- The half of a toy robot's leg that faces the trunk. It carries the hip joint and half of the foot.
- Datum: hip axis (x) where it crosses the leg's seam; y runs away from the foot, z across.
- Outer half: meets it at x=0 with a 1.2 mm lip. Shared outline: 64 mm drum, 32 mm shin, foot 69 × 25 with its sole at y=−75. Screw bosses end at the seam at (y,z) (19,0), (−42,±7.5).
- Hip wheel: seats 18.6 from the seam. Socket 16.2 across, 5 deep from there, with four keyways along y and z, 3.8 wide and 19.4 across, and a mouth chamfered 0.6 mm between them; the wheel's end stands 0.2 off the drum; one 2.6 mm screw on the axis.
- Trunk's wall: 19 from the seam. The other leg's space starts at 29.
- Sole plate: 49.8 × 64 × 2, front at y=−66.5, seen through an opening 55 high, 20 wide in this half. Walls on its front stand 6 mm toward the sole. In the left leg a shutter 29.6 high slides 25 mm along z in the opening.
- 90 N across the foot: 5.6 N m at the hip.
- 200,000 a year.

The joint decides this piece. 5.6 N m goes through a peg 16 mm across, moulded whole on the drum's face. It is hollow, 11.9 mm inside, which keeps its wall to 2 mm, and still sees only about 10 MPa in shear. Four keys, 3.6 mm wide and 19.2 across, drive the wheel. They thicken the wall to 3.6 mm, so a slight sink may form there, hidden in the wheel's socket. The root is rounded 0.6 mm between the keys, whose own feet are sharp. A crack could start there under the full 5.6 N m, so these feet must be rounded too, by 0.3 mm. At the wheel's end, 0.2 mm off the drum, that adds only 0.02 mm to a key's side, and the keyway leaves 0.1 mm. A boss inside takes the wheel's screw.

The drum stops 0.4 mm short of the trunk. The foot is 27 mm deep from the seam, which leaves 2 mm to the other leg's space.

The shell is ABS with 2 mm walls, drafted away from the seam, so peg, wells and shell all leave the mould along one line. A rebate 1.4 mm deep takes the other half's lip. Screw heads sit in 5.6 mm wells, 1.8 mm from the seam, so short screws reach the bosses.

A ledge 0.2 to 0.4 mm behind the sole plate traps it when the halves close. The opening's edge is rounded 0.6 mm for small fingers.

CAD program (build123d, mm):

```python
"""Leg inner."""

import math
from collections import namedtuple
from functools import cache
from build123d import *

FRONT = INNER = RIGHT = -1  # left and right are the robot's own
BACK = OUTER = LEFT = 1
SIDES = (LEFT, RIGHT)
WALL = 2.0
WELDED_WALL = 2.4
RIB = 1.3
SHELL_DRAFT = 1.5
DRAFT = 1.0
RIB_DRAFT = 0.6
LIP_H, REBATE_H, LIP_PLAY = 1.2, 1.4, 0.12
LAND = {WALL: 0.96, WELDED_WALL: 1.25}  # what a rebate leaves of each wall
DIRECTOR_W, DIRECTOR_H, DIRECTOR_BREAK = 0.7, 0.6, 0.3  # the energy director on a welded lip
BLEND = 1.5
WINDOW_EDGE = 0.6
GAP = 0.4
PILOT_D = 2.15
CLEAR_D = 2.9
BOSS_D = 5.3
WELL_D, WELL_WALL, WELL_FLOOR = 5.6, 1.15, 1.8
PEG_D = 16
PEG_L = 5
PEG_ROOT = 0.6
KEY_REACH = 19.2
KEY_W = 3.6
Leaf = namedtuple("Leaf", "span thick wide nose")
LIGHT_LEAF = Leaf(22, 0.9, 4.6, 2.1)
PRONG_GRIP = 0.1
TOE_H = 0.4
LEAD_IN = 0.3
DRUM_R = 32
DRUM_DEPTH, DRUM_EDGE = {INNER: 18.6, OUTER: 21}, {INNER: 3, OUTER: 7.5}
SHIN_W, SHIN_H, SHIN_EDGE = 36, 32, 7
SOLE_Y, FOOT_W, FOOT_H, FOOT_L, FOOT_CORNER, FOOT_EDGE = -75, 54, 69, 25, 20, 3.5
SOLE_W, SOLE_H, SOLE_CORNER = 40, 55, 13.5
INSERT_D, INSERT_T = 27, 1.4
INSERT_BOSS_L = 6.8
LEG_SCREWS = [(19, 0), (-42, 7.5), (-42, -7.5)]  # y, z
PLATE_Y = -66.5
PLATE_T = 2
RUNNER_Y = -72.4
RUNNER_W = 42.6
SHUTTER_BITE = 0.75


def tan(angle):
    return math.tan(math.radians(angle))


X, Y, Z = Vector(1, 0, 0), Vector(0, 1, 0), Vector(0, 0, 1)


def sideways(side, x=0, y=0, z=0):
    """A plane square to X that looks inward or outward."""
    return Plane((x, y, z), x_dir=Y, z_dir=X * side)


def flipped(plane):
    return Plane(plane.origin, x_dir=plane.x_dir, z_dir=-plane.z_dir)


def rod(plane, d, length):
    return Solid.make_cylinder(d / 2, length, plane)


def post(plane, d, length, angle=RIB_DRAFT):
    """A round post, d across on the plane, that widens along the plane's normal."""
    return Solid.make_cone(d / 2, d / 2 + length * tan(angle), length, plane)


def drafted(outline, plane, length, angle):
    """An outline laid on the plane and extruded, narrowing along the plane's normal."""
    with BuildPart() as solid:
        extrude(outline, amount=length, dir=Z)
        if angle:
            draft(solid.faces().sort_by(Axis.Z)[1:-1], Plane.XY, angle)
    return solid.solid().moved(plane.location)


def block(plane, w, h, length, angle=DRAFT, corner=0):
    """A drafted block, w by h on the plane."""
    with BuildSketch() as outline:
        RectangleRounded(w, h, corner) if corner else Rectangle(w, h)
    return drafted(outline.sketch, plane, length, angle)


def rib(plane, w, h, length, angle=RIB_DRAFT):
    """A rib, w by h at its tip on the plane, that widens along the plane's normal."""
    grow = 2 * length * tan(angle)
    return block(flipped(plane.offset(length)), w + grow, h + grow, length, angle)


def grown(body, shapes, blend, inset=0):
    """A body with shapes added to it, blended in on the outside."""
    with BuildPart() as whole:
        add(body)
        add(shapes)
        if not inset:
            fillet(whole.edges(Select.NEW), blend)
    return whole.part


def director(path, way):
    """A length of energy director along a plane edge, pointing that way. It is drawn as moulded; welding melts it into the gap over the lip."""
    path = path.trim(DIRECTOR_BREAK / path.length, 1 - DIRECTOR_BREAK / path.length)
    with BuildPart() as ridge:
        with BuildSketch(Plane(path @ 0, x_dir=way, z_dir=path % 0)):
            Polygon((DIRECTOR_H, 0), (0, DIRECTOR_W / 2), (-0.1, DIRECTOR_W / 2), (-0.1, -DIRECTOR_W / 2), (0, -DIRECTOR_W / 2), align=None)
        sweep(path=path)
    return ridge.part


def half_shell(body, side, seam, lip, wall=WALL):
    """One half of a hollow body, with a lip or the rebate for it; a welded lip carries an energy director. The seam is a plane that looks into this half."""
    def outline(inset):
        return [f for f in body(side, inset).faces().filter_by(seam) if abs(seam.to_local_coords(f.center()).Z) < 1e-4]

    with BuildPart() as shell:
        add(body(side, 0))
        add(body(side, wall), mode=Mode.SUBTRACT)
        if lip:
            extrude((Sketch(outline(LAND[wall] + LIP_PLAY)) - outline(wall)).faces(), amount=LIP_H, dir=-seam.z_dir)
            if wall == WELDED_WALL:
                middle = Sketch(outline((LAND[wall] + LIP_PLAY + wall) / 2)).moved(Pos(seam.z_dir * -LIP_H))
                add([director(edge, -seam.z_dir) for edge in middle.edges() if edge.length > 6 * DIRECTOR_BREAK])
        else:
            extrude(outline(LAND[wall]), amount=REBATE_H, dir=seam.z_dir, mode=Mode.SUBTRACT)
    return shell.part


def pilot(mouth, depth, d=PILOT_D):
    """The drafted hole in which a screw forms its thread; the plane looks into it."""
    return post(mouth, d, depth, -RIB_DRAFT)


def well_bores(joint, length):
    """The well and the hole for a screw. The joint is a plane on the well's end that looks toward the screw's head."""
    return [post(joint.offset(WELL_FLOOR), WELL_D, length), rod(joint.offset(-1), CLEAR_D, WELL_FLOOR + 2)]


def well(joint, length):
    return post(joint, WELL_D + 2 * WELL_WALL, length)


def leaf_seat(place, leaf, length, cheek=None, width=None):
    """Two ribs with notches that squeeze a leaf's prongs. The place is the middle of the leaf's back, x along it, looking toward its nose."""
    cheek, half = cheek or leaf.thick + 3 * LEAD_IN, leaf.wide / 2 - PRONG_GRIP
    flank = [(half, 0), (half, min(leaf.thick, cheek - LEAD_IN)), (half + LEAD_IN, cheek), (half + LEAD_IN, cheek + 1)]
    with BuildPart() as seat:
        add([rib(flipped(Plane(place.offset(cheek).origin + place.x_dir * (end * leaf.span / 2), place.x_dir, place.z_dir)), RIB, width or 2 * (half + RIB), length) for end in SIDES])
        with BuildSketch(Plane(place.origin, x_dir=place.y_dir, z_dir=place.x_dir)):
            Polygon(*flank, *((-x, y) for x, y in flank[::-1]), align=None)
        extrude(amount=leaf.span, both=True, mode=Mode.SUBTRACT)
    return seat.part


def keyed(plane, grow):
    """The round and the four keys of a limb's peg, or of its socket; the plane is the limb's face."""
    sizes = KEY_REACH + grow, KEY_W + grow
    return [post(plane, PEG_D + grow, PEG_L, -RIB_DRAFT), *(block(plane, *size, PEG_L, RIB_DRAFT, PEG_ROOT) for size in (sizes, sizes[::-1]))]


def with_peg(limb, face, wall):
    """Gives a limb the peg that keys its wheel: a cup with a rounded root, and a screw boss inside."""
    end = flipped(face.offset(PEG_L))
    with BuildPart() as root:
        add([rod(flipped(face), KEY_REACH, wall / 2), post(face, PEG_D, PEG_L, -RIB_DRAFT)])
        fillet(root.edges().filter_by(GeomType.CIRCLE).filter_by(lambda e: abs(e.radius - PEG_D / 2) < 1e-3), PEG_ROOT)
    with BuildPart() as pegged:
        add([limb, root.part, *keyed(face, 0)[1:]])
        add(post(end.offset(WALL), PEG_D - 2 * WALL - 0.1, PEG_L + wall), mode=Mode.SUBTRACT)
        add(post(flipped(end.offset(PEG_L + wall)), BOSS_D, PEG_L + wall - WALL / 2))
        add(pilot(end, PEG_L + wall), mode=Mode.SUBTRACT)
    return pegged.part


def rounded_slab(side, y, length, height, depth, corner, angle=DRAFT):
    """Half of a slab that is drafted along x, with round corners above and below."""
    with BuildPart() as slab:
        add(block(sideways(side, y=y), length, height, depth, angle))
        fillet(slab.faces().sort_by(Axis((0, 0, 0), X * side))[-1].edges().filter_by(Axis.Y), corner)
    return slab.part


@cache
def leg_body(side, inset):
    depth = DRUM_DEPTH[side] - inset
    with BuildPart() as foot:
        add(rounded_slab(side, SOLE_Y + FOOT_L / 2, FOOT_L - 2 * inset, FOOT_H - 2 * inset, FOOT_W / 2 - inset, FOOT_CORNER - inset))
        ends = foot.faces().sort_by(Axis.Y)
        fillet([e for f in (ends[0], ends[-1]) for e in f.edges() if abs(e.center().X) > 1], FOOT_EDGE - inset)
    with BuildPart() as drum:
        add(Solid.make_cone(DRUM_R - inset, DRUM_R - inset - depth * tan(SHELL_DRAFT), depth, sideways(side)))
        fillet(drum.faces().sort_by(Axis((0, 0, 0), X * side))[-1].edges(), DRUM_EDGE[side] - inset)
        if side == OUTER:
            add(rod(sideways(side, DRUM_DEPTH[side] - INSERT_T - inset), INSERT_D + 0.2 + 2 * inset, 5), mode=Mode.SUBTRACT)
    length = -(SOLE_Y + FOOT_L) - FOOT_EDGE - 20
    shin = rounded_slab(side, SOLE_Y + FOOT_L - FOOT_EDGE + length / 2, length + 8, SHIN_H - 2 * inset, SHIN_W / 2 - inset, SHIN_EDGE - inset)
    return grown(shin, [foot.part, drum.part], BLEND, inset)


def sole_window(side, wider=0, higher=0, angle=DRAFT):
    with BuildPart() as window:
        add(rounded_slab(side, SOLE_Y, 4 * WALL, SOLE_H + 2 * higher, SOLE_W / 2 + wider, SOLE_CORNER, angle))
        extrude(window.faces().sort_by(Axis((0, 0, 0), X * side))[0], amount=LIP_H + 1)
    return window.part


def shutter_leaf():
    """The place, in the outer half, of the leaf spring that holds the sole's shutter at either end of its travel."""
    return Plane((RUNNER_W / 2 - SHUTTER_BITE + LIGHT_LEAF.nose + LIGHT_LEAF.thick, RUNNER_Y + TOE_H + LIGHT_LEAF.wide / 2, 0), x_dir=Z, z_dir=-X)


def insert_joint():
    """The end of the well into which a hip insert is screwed from inside the leg; it looks outward."""
    return sideways(OUTER, DRUM_DEPTH[OUTER] - INSERT_T - INSERT_BOSS_L - WELL_FLOOR)


def leg_half(side):
    leaf = shutter_leaf()
    with BuildPart() as leg:
        add(half_shell(leg_body, side, sideways(side), lip=side == OUTER))
        add(sole_window(side), mode=Mode.SUBTRACT)
        fillet(leg.edges(Select.NEW).group_by(Axis.Y)[0], WINDOW_EDGE)
        with BuildPart():
            # ledge behind the sole's plate, and the screws' wells; the outer half has bosses instead, and the seat of the shutter's leaf spring
            add(rib(sideways(side, side * (REBATE_H + 0.2), PLATE_Y + PLATE_T + GAP + RIB / 2), RIB, FOOT_H, FOOT_W / 2))
            add(rounded_slab(side, PLATE_Y, 20, SOLE_H + 4, SOLE_W / 2 + 2.5, SOLE_CORNER + 2), mode=Mode.SUBTRACT)
            if side == OUTER:
                add([leaf_seat(leaf, LIGHT_LEAF, 4, LIGHT_LEAF.thick, 2 * (PLATE_Y - 0.1 - leaf.origin.Y)), well(insert_joint(), FOOT_W / 2)])
            for y, z in LEG_SCREWS:
                add((post(sideways(side, 0, y, z), BOSS_D, FOOT_W / 2) if side == OUTER else well(sideways(side, 0, y, z), FOOT_W / 2)))
            add(leg_body(side, WALL / 2), mode=Mode.INTERSECT)
    return leg.part


def leg_wells():
    return [cut for y, z in LEG_SCREWS for cut in well_bores(sideways(INNER, 0, y, z), FOOT_W / 2)]


with BuildPart() as leg:
    add(with_peg(leg_half(INNER), sideways(INNER, -DRUM_DEPTH[INNER]), WALL))
    add(leg_wells(), mode=Mode.SUBTRACT)

result = leg.part
```
